A pool robot has a jet nozzle at each end and uses one at a time. The idle one must close by itself, or the pump would draw unfiltered water through it. Datum: the nozzle's seat plane, on the jet's axis.

- Seat: a flat ring round an opening of 47.8 mm, in a recess 65.4 mm across and 2.4 mm deep. The shut flap must not stand out of it.
- Hinge: a 2 mm stainless pin, 27.8 mm off the axis and 0.4 mm behind the seat plane, between lugs 22.5 mm apart. The lugs fill the recess from 24.4 mm off the axis outward; between them the seat has a pocket for the flap's eye, 3 mm deep, from 25.2 mm off the axis outward.
- Swing: 100°, pushed open by a 2.5 N jet, onto stops in the nozzle.
- Closing: within 2 s, under water, with no spring. The hinge line may lean up to 70° from level.
- Shut, it holds 3 kPa of suction.
- 60,000 a year.

With no spring, only weight can close it, and under water most plastics weigh next to nothing. Rigid PVC, at about 1.4 g/cm³, sinks, where PP would float. With the hinge leaning by 70°, only cos 70°, or a third, of the closing moment is left, so the hinge must run freely: the eye has 0.25 mm of play on the pin. Whether 2 s is enough remains to be tested.

The disc is 64 mm across, with 0.7 mm to spare all round. It is 1.8 mm thick at the edge and 2.3 mm in the middle, just under the recess's depth. Suction stresses it by less than 1 N/mm², so the thickness serves weight more than strength.

Toward the hinge the disc is cut straight, and a 22 mm wide tab leads to a 4.4 mm eye. The tab is wide enough to cover the part of the opening that the cut would lay bare.

CAD program (FreeCAD, mm):

```python
"""Nozzle flap, shut. Z runs outward along the jet's axis, and the hinge lies toward +Y; the nozzle's seat plane is at z = 27.1 (FLAP_SEAT)."""

import math
import FreeCAD as App
import Part
from FreeCAD import Vector

NOZZLE_L = 29.5
FLAP_R, FLAP_T, FLAP_SEAT, FLAP_CHORD, FLAP_TAB = 32, 1.8, 27.1, 22.5, 11
FLAP_PIN_Y = 27.8
FLAP_PIN_Z = 26.7
FLAP_PIN_D = 2
FLAP_EYE_D = 4.4


def turned(wire, base, axis):
    """A closed half section revolved about an axis through base."""
    return Part.Face(wire).revolve(base, axis, 360)


def round_corner(before, corner, after, r):
    """The arc of radius r that rounds a corner between two straight lines."""
    a = (before - corner).normalize()
    b = (after - corner).normalize()
    half = a.getAngle(b) / 2
    reach = r / math.tan(half)
    middle = (a + b).normalize() * (r / math.sin(half) - r)
    return Part.Arc(corner + a * reach, corner + middle, corner + b * reach).toShape()


def disc(z):
    """The flap's full disc, its underside at z."""
    foot, edge = Vector(0, 0, z), Vector(FLAP_R, 0, z)
    rim, top = Vector(FLAP_R - 0.1, 0, z + FLAP_T), Vector(0, 0, z + FLAP_T + 0.5)
    arc = round_corner(edge, rim, top, 0.8)
    start, end = arc.valueAt(arc.FirstParameter), arc.valueAt(arc.LastParameter)
    if start.z > end.z:
        start, end = end, start
    wire = Part.Wire([
        Part.LineSegment(foot, edge).toShape(),
        Part.LineSegment(edge, start).toShape(),
        arc,
        Part.LineSegment(end, top).toShape(),
        Part.LineSegment(top, foot).toShape(),
    ])
    return turned(wire, Vector(0, 0, 0), Vector(0, 0, 1))


def block(x0, x1, y0, y1, z0, z1):
    return Part.makeBox(x1 - x0, y1 - y0, z1 - z0, Vector(x0, y0, z0))


def rod_x(y, z, d, x0, x1):
    return Part.makeCylinder(d / 2, x1 - x0, Vector(x0, y, z), Vector(1, 0, 0))


def flap_eye():
    """The pin's hole along X, with a lead-in at both ends."""
    r = (FLAP_PIN_D + 0.25) / 2
    lead, reach = 0.3, 0.2
    end, neck = FLAP_TAB + reach, FLAP_TAB - lead
    mouth = r + lead + reach
    section = [(-end, 0), (-end, mouth), (-neck, r), (neck, r), (end, mouth), (end, 0), (-end, 0)]
    wire = Part.makePolygon([Vector(x, FLAP_PIN_Y + v, FLAP_PIN_Z) for x, v in section])
    return turned(wire, Vector(0, FLAP_PIN_Y, FLAP_PIN_Z), Vector(1, 0, 0))


under = FLAP_SEAT + 0.02
flap = disc(under)
flap = flap.cut(block(-40, 40, FLAP_CHORD, 40, under - 1, NOZZLE_L + 2))

tab = block(-FLAP_TAB, FLAP_TAB, FLAP_CHORD - 1, FLAP_PIN_Y, under, under + FLAP_T - 0.1)
flap = flap.fuse(tab).removeSplitter()
flap = flap.fuse(rod_x(FLAP_PIN_Y, FLAP_PIN_Z, FLAP_EYE_D, -FLAP_TAB, FLAP_TAB)).removeSplitter()
flap = flap.cut(flap_eye())

result = flap.removeSplitter()
Part.show(result)
```
